- One of two upright brackets that hold a camera head's shelf in front of a cross beam. Datum: the upright pan axis, at the shelf's underside.
- Beam: its front face is 185 mm behind the axis, from 85 to 135 mm above the datum. Welded joint.
- Shelf: rests on the bracket and is welded to it, from 150 mm behind the axis to 60 mm ahead. The brackets stand 65 mm to each side of the axis.
- A drive, 90 mm in diameter, hangs under the shelf on the axis.
- The moving head sweeps a radius of 158 mm above the shelf, growing to 168 mm at a height of 125 mm.
- Shelf and head: 21 kg, hoisted at 3 g, shared by both brackets, but not evenly: the tilt drive hangs out at one side of the head and puts the centre of mass 28 mm off the axis, toward one bracket when the head looks ahead. The head pans 60° each way.
- Sea water. Four a year.

The shelf sits lower than the beam, so the bracket must reach down behind the moving head and then forward. A flat 10 mm plate of 6061-T6, laser-cut, does this in one piece and slips between drive and head.

The bracket on the tilt drive's side carries the most, 21 × 9.81 × 3 × (65 + 28) / 130 = 442 N. Its upright arm is 32 mm wide beside the shelf, with its front edge 153 mm behind the axis. The nearest corner is then 164 mm from the axis, 6 mm outside the sweep. Higher up, where the sweep grows, the arm narrows to 24 mm and then 8 mm.

The 24 mm section, at the weld's lower end, is the weakest: 442 × 173 mm = 76 N m gives 80 MPa. With the head panned by 25°, so that the tilt drive swings forward, it is 83 MPa, about three quarters of the yield of welded 6061. Under the shelf the plate is 50 mm deep at the back and tapers to 15 mm, as the moment falls.

The model, in build123d:

```python
"""Head cheek, lying flat: X runs forward from the pan axis, Y up from the shelf's underside, and Z through the plate."""

from build123d import *

UP = (0, 0, 1)
BEAM = 50
HOUSING_BEAMS = (1820, 2080)
HEAD_X = 2290
HEAD_SHELF_T = 10


def outline(points, radius=0, plane=Plane.XY):
    with BuildSketch(plane) as shape:
        with BuildLine():
            Polyline(*points, close=True)
        make_face()
        if radius:
            fillet(shape.vertices(), radius)
    return shape.sketch


CHEEK_X = HOUSING_BEAMS[1] + BEAM / 2 - HEAD_X

with BuildPart() as cheek:
    extrude(outline([(CHEEK_X, -50), (-90, -50), (50, -15), (50, 0), (CHEEK_X + 32, 0), (CHEEK_X + 32, 40), (CHEEK_X + 24, 85), (CHEEK_X + 8, 125), (CHEEK_X, 125)], 2), HEAD_SHELF_T, dir=UP)

result = cheek.part
```
